Above the window in a robot's safety fence there is an opening to be closed. It lies between two steel posts 650 mm apart, each 120 mm deep. From the floor, the window ends at 1,900 mm and another panel begins at 2,108 mm. The outer surface should be flush with the posts. Inside, a robot carries 12 kg at up to 1.25 m/s, so a stray load could strike with about 9 J. The fence stands indoors, and 120 of these panels are needed each year.

Nine joules and a 650 mm span don't call for heavy plate, but a flat sheet would drum and be awkward to weld by its edges. I fold a shallow pan from 2 mm DC01, cut by laser, with all four edges turned 40 mm inward.

The side folds lie flat against the posts and give the welds a broad face, while the front stays flush. The long folds stiffen the span.

The pan is 650 mm wide and 204 mm high. It starts level with the top of the window and leaves 4 mm below the next panel, too narrow for a finger and enough for the fabrication's tolerance. Reliefs of 4.5 mm at the corners keep the folds apart. It is painted after welding.

The part in build123d (millimetres):

```python
"""Wall head panel.

y = 0 is its lower edge, 1900 above the floor, and y points up; z = 0 is the outer face, and z points into the fence.
"""

from build123d import *

X, Y, Z = Vector(1, 0, 0), Vector(0, 1, 0), Vector(0, 0, 1)


def plane(axis, at):
    return {"x": Plane.YZ.offset(at), "y": Plane.XZ.offset(-at), "z": Plane.XY.offset(at)}[axis]


def outline(points):
    """A closed sketch through corners (u, v) or (u, v, radius)."""
    with BuildSketch(mode=Mode.PRIVATE) as sketch:
        Polygon(*[p[:2] for p in points], align=None)
        for u, v, *radius in points:
            if any(radius):
                fillet(sketch.vertices().sort_by_distance((u, v, 0))[0], radius[0])
    return sketch.sketch


def pad(axis, sketch, start, end, mode=Mode.ADD):
    extrude(plane(axis, min(start, end)) * sketch, amount=abs(end - start), dir={"x": X, "y": Y, "z": Z}[axis], mode=mode)


def prism(axis, points, start, end, mode=Mode.ADD):
    pad(axis, outline(points), start, end, mode)


def folded(points, t):
    """The section of a sheet that lies left of a line of corners; bends have an inside radius of one thickness."""
    line = [Vector(*p) for p in points]
    ways = [(b - a).normalized() for a, b in zip(line, line[1:])]
    face, back = [], []
    for corner, before, after in zip(line, ways[:1] + ways, ways + ways[-1:]):
        turn = before.cross(after).Z
        behind = corner + Z.cross(before + after) * (t / (1 + before.dot(after)))
        radii = (0, 0) if abs(turn) < 1e-6 else (2 * t, t) if turn > 0 else (t, 2 * t)
        face.append((corner.X, corner.Y, radii[0]))
        back.append((behind.X, behind.Y, radii[1]))
    return face + back[::-1]


def pan(width, height, depth, t):
    """A panel with its face on z = 0 and four edges folded up, relieved at the corners."""
    relief = 2 * t + 0.5
    prism("y", folded([(0, depth), (0, 0), (width, 0), (width, depth)], t), relief, height - relief)
    prism("x", folded([(0, depth), (0, 0), (height, 0), (height, depth)], t), relief, width - relief)


SKIN_T = 2
POST_D = 60
POST_H = 2108
FENCE_Y0 = 1430
FENCE_Y1 = 2200
WALL_HEAD_Z = 1900

with BuildPart() as panel:
    pan(FENCE_Y1 - FENCE_Y0 - 2 * POST_D, POST_H - WALL_HEAD_Z - 4, 40, SKIN_T)

result = panel.part
```
